In a rover's levelling linkage each rod end is held on an M5 screw, and a spacer on each side of its ball must keep the swinging eye off the metal beside it. The ball is 8 mm wide with flats 7.7 mm across, the eye round it is 6 mm wide and 18 mm across and leans up to 12°, and the spacer's other end meets a flat face, a 9.5 mm screw head or a nut 8 mm across flats. The screw is 30 mm long and leaves at most 5.5 mm for each spacer, the joint carries 114 N across the screw, it works outdoors, and 200 are needed a year.

The leaning eye decides the shape. At 12° its face comes out past the ball's flat at a radius of about 4.4 mm, so a straight spacer 9.5 mm across would touch it. I make the end at the ball 7 mm across, which still lies wholly on the 7.7 mm flat.

The other end is 9.5 mm across, as wide as the screw's head, to spread the clamping. It keeps that size for 1 mm, then a cone runs down to 7 mm at 3 mm.

With a length of 4.3 mm, the face beside the joint is 8.3 mm from the ball's centre. The leaning eye's rim reaches 4.8 mm, so 3.5 mm remain. More length would only add to the screw's bending.

The bore is 5.1 mm, close on the M5 screw. The spacer is clamped and never slides, so 6061 is hard enough and doesn't rust. Each is turned, drilled and parted off from bar.

The part in build123d (millimetres):

```python
"""Ball spacer."""

from build123d import *

SPACER_LENGTH = 4.3
BALL_SPACER_BORE = 5.1


def section(points):
    """A turned profile of (radius, z)."""
    with BuildSketch(Plane.XZ) as profile:
        Polygon(*points, align=None)
    return profile.sketch


SPACER_PROFILE = [(4.75, 0), (4.75, 1), (3.5, 3), (3.5, SPACER_LENGTH)]

with BuildPart() as spacer:
    revolve(section([(BALL_SPACER_BORE / 2, 0), *SPACER_PROFILE, (BALL_SPACER_BORE / 2, SPACER_LENGTH)]), Axis.Z)

result = spacer.part
```
